This is the front end of a small servo motor. It carries the front bearing and bolts the motor to a machine. Distances run from the mounting face; angles run anticlockwise from horizontal, seen from ahead.

- Machine: 60 mm square face, pilot 50 h7 standing 3 mm ahead, four M5 bolts on a 70 mm circle at 45°, put in from behind.
- Shaft seal 37 × 7, front face 2.2 ahead.
- Bearing 35 × 11, front face 6.5 behind, held both ways. A shaft ring 22 mm across turns just ahead of it.
- Stator frame: joint 18 behind, 59.5 square, bore 54, O-ring 52 × 1. Its corners are cut away from 19 mm off the axis, radius 5.5.
- Four M3 frame screws on a 60.6 circle from 30°; a 3 × 8 dowel at 240°, half in each part.
- Free depth: 21.2 behind.
- Loads: 330 N radial at the bearing, 98 N axial.
- IP65, so dust-tight and proof against water jets; 50,000 a year.

The bracket must hold a bearing true to a pilot and still leave the corners open for bolts. At 50,000 a year it is die-cast in A380 with 0.8° of draft outside, then turned on the fits.

The corner channels stop 7 mm behind the mounting face, which leaves a 7 mm plate under the bolts. The bearing sits in a boss with 2.5 mm walls. A cored ring of room separates the boss from the frame's spigot and avoids a thick lump of metal; four ribs, 2.5 mm at the root, tie the two together.

Spigot, bearing bore and the groove for a 35 mm retaining ring are turned in one setting from the rear, so bearing and stator share an axis. A 30 mm shoulder stops the bearing in front and lets the shaft's ring through. The spigot is 3 mm long with a 0.8 mm deep O-ring groove. The M3 holes are blind, tapped 6 mm deep, so they open no path for water.

CAD program (CadQuery, mm):

```python
"""Front bracket."""

from math import cos, radians, sin, tan
import cadquery as cq

BODY = 59.5  # across the flats of the frame
FLAT = 19  # from the middle of a flat to its corner channel
CHANNEL_R = 5.5
EDGE_R = 0.6
DRAFT = 0.8  # outside of the die castings
CORE_DRAFT = 2
STOCK = 0.5  # left on the castings for machining
LEAD_IN = 0.4
BRACKET_L = 18
FRAME_Z = -BRACKET_L
SCREW_CIRCLE = 60.6
FRAME_SCREW_ANGLE = 30
M3_TAP_DEPTH = 6
M3_DRILL_DEPTH = 8
DOWEL_D, DOWEL_L, DOWEL_ANGLE = 3, 8, 240
FIT = 0.04
PRESS = 0.02
SPIGOT_L = 3
GROOVE_W = 1.3
GROOVE_DEPTH = 0.8
GROOVE_LAND = 0.8
FLANGE, FLANGE_T, FLANGE_R = 60, 7, 3.5
BOLT_CIRCLE, BOLT_HOLE = 70, 5.8
PILOT_D, PILOT_H = 50, 3
SEAL_D, SEAL_W, SEAL_RECESS = 37, 7, 0.8
SEAL_Z = PILOT_H - SEAL_RECESS - SEAL_W
FRONT_BEARING = (15, 35, 11)  # 6202
FRONT_BEARING_Z = -6.5
FRONT_RING_Z = FRONT_BEARING_Z - FRONT_BEARING[2]
BRACKET_SHOULDER_D = 30
BORE_CLIP_D = 37
BORE_CLIP_GROOVE = 1.6
BRACKET_BOSS_D, BRACKET_ROOM_D, BRACKET_FLOOR = 40, 50, 2.5
RIB, CAST_R = 2.5, 0.8
SHOULDER_D = 54  # bore of the frame ahead of the stack


def polar(r, angle):
    return r * cos(radians(angle)), r * sin(radians(angle))


def circle_of(d, count, start):
    return [polar(d / 2, start + k * 360 / count) for k in range(count)]


def lean(depth, angle):
    return depth * tan(radians(angle))


def half_section(*points):
    """A section to revolve about Z, from (diameter, z) points."""
    return cq.Workplane("XZ").polyline([(d / 2, z) for d, z in points]).close()


def drafted(size, r, z, height):
    """A rounded square drawn up (or down) from z, narrowing by the draft angle."""
    outline = cq.Sketch().rect(size, size).vertices().fillet(r)
    return cq.Workplane("XY", origin=(0, 0, z)).placeSketch(outline).extrude(height, taper=DRAFT)


def drilling(d, depth, core, drilled):
    """A blind hole from z = 0 upward: d to depth, then the tap drill with its point."""
    return half_section((0, 0), (d, 0), (d, depth), (core, depth), (core, drilled), (0, drilled + lean(core / 2, 31))).revolve()


def spigot(bore, z, way, play=FIT, depth=GROOVE_DEPTH):
    """Outline of a spigot with its O-ring groove, from the joint face at z to the tip."""
    d, root = bore - play, bore - 2 * depth
    steps = [(d, 0), (d, GROOVE_LAND), (root, GROOVE_LAND), (root, GROOVE_LAND + GROOVE_W), (d, GROOVE_LAND + GROOVE_W),
             (d, SPIGOT_L - LEAD_IN), (d - LEAD_IN, SPIGOT_L)]
    return [(size, z + way * run) for size, run in steps]


def ear_edge(edge):
    """The long edges between the flats and the channels."""
    near, far = sorted((abs(edge.Center().x), abs(edge.Center().y)))
    return edge.Length() > 10 and abs(far - BODY / 2) < 0.8 and abs(near - FLAT) < 0.8


FRAME_SCREWS = circle_of(SCREW_CIRCLE, 4, FRAME_SCREW_ANGLE)
DOWEL_AT = polar(SCREW_CIRCLE / 2, DOWEL_ANGLE)


def bracket_casting():
    back = FRAME_Z - STOCK
    tip = FRAME_Z - SPIGOT_L - STOCK
    casting = drafted(FLANGE, FLANGE_R, STOCK, back - STOCK)
    # the four corner channels
    channel = drafted(24, CHANNEL_R, back, -back - FLANGE_T)
    for x in (-FLAT - 12, FLAT + 12):
        for y in (-FLAT - 12, FLAT + 12):
            casting = casting.cut(channel.translate((x, y, 0)))
    casting = casting.edges().filter(ear_edge).fillet(EDGE_R)
    # pilot and spigot
    pilot, rim = PILOT_D + 2 * STOCK, SHOULDER_D + 2 * STOCK
    casting = casting.union(
        half_section((0, PILOT_H + STOCK), (pilot, PILOT_H + STOCK), (pilot + 0.4, STOCK), (rim + 0.4, back), (rim, tip), (0, tip)).revolve()
    )
    # room round the bearing boss, with four ribs
    slope = 2 * lean(-tip - BRACKET_FLOOR, CORE_DRAFT)
    ribs = (
        cq.Workplane("XY", origin=(0, 0, -BRACKET_FLOOR))
        .polarArray((BRACKET_BOSS_D + BRACKET_ROOM_D) / 4, 0, 360, 4)
        .rect(8, RIB)
        .extrude(-FLANGE_T - 3, taper=CORE_DRAFT)
    )
    room = (
        half_section((BRACKET_BOSS_D, tip), (BRACKET_ROOM_D + 0.4, tip),
                     (BRACKET_ROOM_D + 0.4 - slope, -BRACKET_FLOOR), (BRACKET_BOSS_D + slope, -BRACKET_FLOOR))
        .revolve()
        .cut(ribs)
        .edges()
        .filter(lambda e: e.Center().z > -FLANGE_T - 3)
        .fillet(CAST_R)
    )
    casting = casting.cut(room)
    # cored bores
    seal, bearing, shoulder = SEAL_D - 2 * STOCK, FRONT_BEARING[1] - 2 * STOCK, BRACKET_SHOULDER_D - 2 * STOCK
    casting = casting.cut(
        half_section((0, PILOT_H + STOCK), (seal + 0.3, PILOT_H + STOCK), (seal - 0.5, SEAL_Z + STOCK), (shoulder - 0.2, SEAL_Z + STOCK),
                     (shoulder + 0.2, FRONT_BEARING_Z - STOCK), (bearing - 0.5, FRONT_BEARING_Z - STOCK), (bearing + 0.5, tip), (0, tip)).revolve()
    )
    bolt_cores = (
        cq.Workplane("XY", origin=(0, 0, STOCK))
        .polarArray(BOLT_CIRCLE / 2, 45, 360, 4)
        .circle(BOLT_HOLE / 2 - 0.3)
        .extrude(-FLANGE_T - STOCK, taper=CORE_DRAFT)
    )
    return casting.cut(bolt_cores)


far, tip = 2 * FLANGE, FRAME_Z - SPIGOT_L
bore, clip = FRONT_BEARING[1], FRONT_RING_Z - BORE_CLIP_GROOVE
bracket = bracket_casting()
# turned from the front: flange face, pilot, seal bore
bracket = bracket.cut(
    half_section((far, 0), (PILOT_D, 0), (PILOT_D, PILOT_H - LEAD_IN), (PILOT_D - 2 * LEAD_IN, PILOT_H), (SEAL_D + 2 * LEAD_IN, PILOT_H),
                 (SEAL_D, PILOT_H - LEAD_IN), (SEAL_D, SEAL_Z), (0, SEAL_Z), (0, PILOT_H + 1), (far, PILOT_H + 1)).revolve()
)
# turned from the rear: spigot, bearing seat, groove of the retaining ring
bracket = bracket.cut(
    half_section((far, FRAME_Z), *spigot(SHOULDER_D, FRAME_Z, -1), (bore + 2 * LEAD_IN, tip), (bore, tip + LEAD_IN), (bore, clip), (BORE_CLIP_D, clip),
                 (BORE_CLIP_D, FRONT_RING_Z), (bore, FRONT_RING_Z), (bore, FRONT_BEARING_Z), (BRACKET_SHOULDER_D, FRONT_BEARING_Z),
                 (BRACKET_SHOULDER_D, 0), (0, 0), (0, tip - 1), (far, tip - 1)).revolve()
)
bracket = bracket.cut(
    cq.Workplane("XY").polarArray(BOLT_CIRCLE / 2, 45, 360, 4).circle(BOLT_HOLE / 2).extrude(-FLANGE_T)
)
for x, y in FRAME_SCREWS:
    bracket = bracket.cut(drilling(3, M3_TAP_DEPTH, 2.5, M3_DRILL_DEPTH).translate((x, y, FRAME_Z)))
bracket = bracket.cut(
    drilling(DOWEL_D - PRESS, DOWEL_L / 2 + 0.5, 2.8, DOWEL_L / 2 + 1.5).translate((*DOWEL_AT, FRAME_Z))
)

result = bracket
```
